Design the lid that shuts the contact chambers of a 230 V, 16 A socket from behind and steadies its three wire terminals.

Origin: the socket's axis, on the plane where the cover meets the carrier. x and y are seen from the socket's front.
- Carrier: 40.8 mm round, cut to 31.4 mm wide in x.
- Two live terminals, 6 mm square, at (6.76, -10.24) and (-6.76, 10.24), turned 15 degrees clockwise. They start at the plane and run back.
- Earth terminal, 6 mm square, at the centre, starting 1.3 mm behind the plane, with a 4.2 mm shank running forward.
- Two 2.9 mm screws at (10.3, 12.1) and (-10.3, -12.1).
- The live contacts' rear edges lie 1.8 mm in front of the plane, round the plug pins at x = ±9.5. Plugging in pushes them back. They stand in chambers of the carrier, 7.5 mm wide at the pins and turned like the terminals, whose walls reach the plane.

Terminal screws are tightened with 0.5 N m or more. Keep over 4 mm of surface between live and earth. It sits near warm metal. 100,000 a year.

The terminals' torque sets the main features. Each one sits in a 6.2 mm square opening, so 0.5 N m ends up on the plastic and not on the contacts. The two live openings go right through the 2 mm plate.

The earth seat differs. It keeps a 1 mm floor at the front, with a 4.5 mm hole for the shank, which lengthens the surface path to the live contacts. To leave depth for the square, a boss 8.6 mm wide stands 1 mm out of the back, so the seat is 2 mm deep.

On the front, two ribs per contact rise 1.7 mm and stop 0.1 mm short of its edges. They back the leaves when a plug pushes in. The outline stays 0.2 mm inside the carrier's, and two 3.2 mm holes pass the screws.

PA6-GF30 V0 is stiff when warm and resists flame. Every feature faces front or back, so a simple two-part mould makes it.

The model, in FreeCAD:

```python
"""Rear cover. Here z = 0 is the front of the socket's flange, 30.6 mm in front of the plane where the cover meets the carrier; +z points to the front."""

import FreeCAD as App
import Part
from FreeCAD import Vector

FLANGE = 50
HOLE_X = 9.5
STRIP_T, STRIP_R = 0.6, 1.2
RIVET_D = 4.2
CARRIER_R = 20.4
CARRIER_X = 15.7
CARRIER_WALL = 1.4
TRAY_BACK = -20.2
COVER_T = 2
TAPPING_HOLE = 3.2
POSTS = [(10.3, 12.1), (-10.3, -12.1)]
CONTACT_FRONT = TRAY_BACK - 0.1
CONTACT_W = 8.5
CONTACT_L = 16
CONTACT_TURN = -15
CONTACT_JAW = 6
JAW_STOP = 3.75
NECK_L = 0.4
PAD = 6.4
PAD_Y, PAD_BACK = STRIP_T + STRIP_R + NECK_L + PAD / 2 - CONTACT_L, -CONTACT_W - STRIP_R - STRIP_T


def place(x=0, y=0, z=0, turn=0):
    return App.Placement(Vector(x, y, z), App.Rotation(Vector(0, 0, 1), turn))


POLES = [place(turn=turn) * place(HOLE_X, turn=CONTACT_TURN) for turn in (180, 0)]
CARRIER_BACK = CONTACT_FRONT + PAD_BACK
COVER_BACK = CARRIER_BACK - COVER_T
TERMINAL_W = 6
TERMINAL_L = 9
EARTH_FLOOR, EARTH_PLAY = 1, 0.3
EARTH_TOP = CARRIER_BACK - EARTH_FLOOR - EARTH_PLAY
TERMINALS = [at * place(turn=180) for at in (*(pole * place(0, PAD_Y, CARRIER_BACK) for pole in POLES), place(z=EARTH_TOP))]  # the wires leave along x


def carrier_plate(inset, z, height):
    x = CARRIER_X - inset
    disc = Part.makeCylinder(CARRIER_R - inset, height, Vector(0, 0, z))
    return disc.common(Part.makeBox(2 * x, FLANGE, height, Vector(-x, -FLANGE / 2, z)))


cover = carrier_plate(0.2, COVER_BACK, COVER_T)
cover = cover.cut([Part.makeCylinder(TAPPING_HOLE / 2, COVER_T, Vector(x, y, COVER_BACK)) for x, y in POSTS])

boss_w = TERMINAL_W + 2.6
boss = Part.makeBox(boss_w, boss_w, EARTH_FLOOR, Vector(-boss_w / 2, -boss_w / 2, COVER_BACK - EARTH_FLOOR))
boss = boss.makeFillet(1.2, [e for e in boss.Edges if e.BoundBox.ZLength > EARTH_FLOOR / 2])
cover = cover.fuse(boss).removeSplitter()

# Square seats take the torque of the terminal screws; the earth's has a floor, for over 4 mm of creepage to the contacts
seat_w = TERMINAL_W + 0.2
seat = Part.makeBox(seat_w, seat_w, TERMINAL_L, Vector(-seat_w / 2, -seat_w / 2, -TERMINAL_L))
seats = [seat.transformed(at.toMatrix()) for at in (*TERMINALS[:2], TERMINALS[2] * place(z=EARTH_PLAY))]
rivet_hole = Part.makeCylinder(RIVET_D / 2 + 0.15, FLANGE, Vector(0, 0, -FLANGE))
cover = cover.cut(seats + [rivet_hole])

# ribs back the leaves against the plug
rib_l = 2 * JAW_STOP - 0.4
ribs = []
for pole in POLES:
    for y in (CONTACT_JAW / 2 - 0.7, -CONTACT_JAW / 2):
        rib = Part.makeBox(rib_l, CARRIER_WALL, STRIP_R + STRIP_T - 0.1, Vector(-rib_l / 2, y - CARRIER_WALL / 2, CARRIER_BACK))
        ribs.append(rib.transformed(pole.toMatrix()))

result = cover.multiFuse(ribs).removeSplitter()
Part.show(result)
```
